Two battery leads, each 8 mm thick, enter a drone's sealed power bay through a notch in its plastic wall, which is 2.4 mm thick at the top and 2.9 mm at the notch's floor. The notch is open at the top, 30 mm wide there and 25 mm deep, and narrows by about 0.3 mm a side toward its floor. From the middle of that floor the leads lie 8 mm to each side and 7 mm up. Their ends in the bay carry lugs 12 mm wide, which are on before the piece is fitted. A foam seal presses on the wall's top edge and must find an unbroken surface there. We need 600 a year of a piece that closes the notch round the leads against pesticide mist and hosing, and protects them from the wall's edge in vibration.

The piece must seal on the wall, the leads and the foam above, so it is a solid block of rubber. EPDM stands water and weather, and moulding forms the groove and both holes at once. The block is at least 0.3 mm oversize at each side and at the floor, so it wedges itself into the notch. Lips on both faces overlap the wall by 1.5 mm and keep it from being pulled through; with them it is 7 mm thick, which also gives each lead a long bearing. The holes are 8 mm, the size of the leads, with 3 mm of rubber between them and the notch. Closed all round, they would be 4 mm too narrow for the 12 mm lugs. So after moulding each piece is cut with a knife from each hole straight down through the underside, 4.5 mm at the lips and through the whole 7 mm of thickness; the leads slip in there, and the notch presses the cuts shut. The knife takes no rubber away; the cuts are drawn 0.1 mm wide only to show their place. The top is flat and ends level with the wall, so the foam runs straight across.

CAD program (CadQuery, mm):

```python
"""Main grommet. X runs through the wall and Z points up; the middle of the notch's floor is at (0, 232, 299). The knife cuts under the holes let the leads in."""

import cadquery as cq

FRAME_Z = 281
FRAME_H = 45
DECK_Z = FRAME_Z + FRAME_H
RIB = 2.4
BAY_TOP = DECK_Z - 2
MAIN_LEAD_D = 8
MAIN_COLUMNS = (240, 224)
MAIN_ROW = 306
GROMMET_T, GROMMET_WEB, GROMMET_LIP, GROMMET_GRIP = 7, 3, 1.5, 0.3  # split grommets, wedged into notches of the side walls
KNIFE_CUT = 0.1  # drawn width only: the knife takes no rubber away, and the notch presses the cuts shut
MAIN_GROMMET = [(y, MAIN_ROW, MAIN_LEAD_D) for y in MAIN_COLUMNS]


def grommet_notch(holes):
    """Both ends and the floor of the notch round a grommet's holes."""
    return min(y - d / 2 for y, _, d in holes) - GROMMET_WEB, max(y + d / 2 for y, _, d in holes) + GROMMET_WEB, min(z - d / 2 for _, z, d in holes) - GROMMET_WEB


holes = MAIN_GROMMET

y0, y1, low = grommet_notch(holes)
middle = (y0 + y1) / 2

rubber = cq.Workplane("XY", origin=(0, middle, low - GROMMET_GRIP)).box(
    GROMMET_T, y1 - y0 + 2 * GROMMET_GRIP, BAY_TOP - low + GROMMET_GRIP, centered=(True, True, False)
)
lip = cq.Workplane("XY", origin=(RIB / 2, middle, low - GROMMET_LIP)).box(
    (GROMMET_T - RIB) / 2, y1 - y0 + 2 * GROMMET_LIP, BAY_TOP - low + GROMMET_LIP, centered=(False, True, False)
)
rubber = rubber.union(lip).union(lip.mirror("YZ"))

for y, z, d in holes:
    lead = cq.Workplane(cq.Plane(origin=(-GROMMET_T, y, z), xDir=(0, 0, 1), normal=(1, 0, 0))).circle(d / 2).extrude(2 * GROMMET_T)
    bottom = low - 2 * GROMMET_LIP
    knife = cq.Workplane("XY", origin=(0, y, bottom)).rect(2 * GROMMET_T, KNIFE_CUT).extrude(z - bottom)  # from the hole down through the underside
    rubber = rubber.cut(lead).cut(knife)

result = rubber
```
